A lithium pouch cell of 20 x 25 x 7 mm and 7.2 g lies flat in a small drone, between a plastic floor and a circuit board 8.7 mm above it. Something must fill the gap on both faces, 0.85 mm each, two pieces to a face, so that the cell doesn't rattle and yet has room to swell. A hard landing makes the cell push with about 2 N. The pieces have to stay on the cell when it is lifted out with the board. At four to a drone, 1.2 million are used a year.

The gap varies with the pouch, so the filler has to be springy: foam, 1.2 mm thick, squeezed by 29% to fill 0.85 mm. Each pad is 11 x 6 mm, so two cover 132 mm², about a quarter of the cell's face. The rest stays free for the pouch to bulge into. In a hard landing 2 N on that area is 15 kPa, which a soft foam can take; the grade is to be settled by test.

It is a plain rectangle blanked on a steel-rule die from sheet with adhesive on one face, the side that goes on the cell. The corners are rounded by 1 mm so that they don't start to peel.

The part in CadQuery (millimetres):

```python
"""Cell pad."""

import cadquery as cq

PAD = (11.0, 6.0, 1.2)
PAD_CORNER = 1.0

result = (
    cq.Workplane("XY")
    .box(*PAD, centered=(True, True, False))
    .edges("|Z")
    .fillet(PAD_CORNER)
)
```
